This piece passes the torque from a gearmotor to a sweeper's side brush. It stays on the shaft when the brush is changed.

Take the upper face of the brush's disc as datum. The shaft comes down from above. It is a hexagon, 12 mm across flats, from 21 mm down to 1 mm above the datum, with a round 15 mm shoulder on top and an M6 thread in its end. A screw through the disc's middle pulls the brush up against your part. The disc is 6 mm thick and has two holes right through it, 5.3 mm across, on a 36 mm circle, which should take the drive. Above, a fixed cup has a 24 mm hole, and its lower face is 22.5 mm over the datum.

Torque is 3 N m, with peaks of 7 when the brush jams, at 130 rpm, in grit and some damp. We need 4,000 a year, two per robot.

Hexagon, flange and drive pegs come out of one mould, so I choose injection moulding in glass-filled nylon, which stands the jams. The flange, 50 mm across and 3 mm thick, gives the disc a broad seat. Two pegs 5 mm long drop into its holes, tapered from 4.9 to 4.6 mm so that the brush slips on easily. At 7 N m each peg takes 7 / (2 × 0.018) = 194 N, about 10 MPa in shear. The barrel is 20 mm across and runs up to the shaft's shoulder, so it covers the whole 20 mm of hexagon. Only the top 7 mm of the hole is straight, 0.09 mm under size. Below that it has 0.55 degrees of draft, which lets the core out, so the grip that holds the part on the shaft while the brush is off fades out 4.7 mm further down.

The model, in FreeCAD:

```python
"""Brush hub. z runs up from the tips of the bristles; the brief's datum, the upper face of the disc, is z = 69."""

import math
import FreeCAD as App
import Part
from FreeCAD import Vector


BRUSH_H = 66
DOG_CIRCLE = 36                              # drive pegs of the brush hubs


def hexagon(flats, z):
    r = flats / math.sqrt(3)
    points = [Vector(r * math.cos(math.radians(60 * k)), r * math.sin(math.radians(60 * k)), z) for k in range(6)]
    return Part.makePolygon(points + points[:1])


HUB_H = (BRUSH_H + 3, 90)
SHAFT_FLATS = 12

low, high = HUB_H
disc = Part.makeCylinder(50 / 2, 3, Vector(0, 0, low))
boss = Part.makeCone(20.4 / 2, 20 / 2, high - low - 3, Vector(0, 0, low + 3))
pegs = [Part.makeCone(4.6 / 2, 5 / 2, 6, Vector(x, 0, low - 5)) for x in (DOG_CIRCLE / 2, -DOG_CIRCLE / 2)]
hub = disc.multiFuse([boss] + pegs).removeSplitter()

seat = high - 7     # it is pressed on here; below, the hexagon has draft
flats = SHAFT_FLATS - 0.09
bottom = low - 1
wide = flats + 2 * (seat - bottom) * math.tan(math.radians(0.55))
press_fit = Part.Face(hexagon(flats, seat)).extrude(Vector(0, 0, 8))
drafted = Part.makeLoft([hexagon(wide, bottom), hexagon(flats, seat)], True, True)
hub = hub.cut(press_fit).cut(drafted)

result = hub
Part.show(result)
```
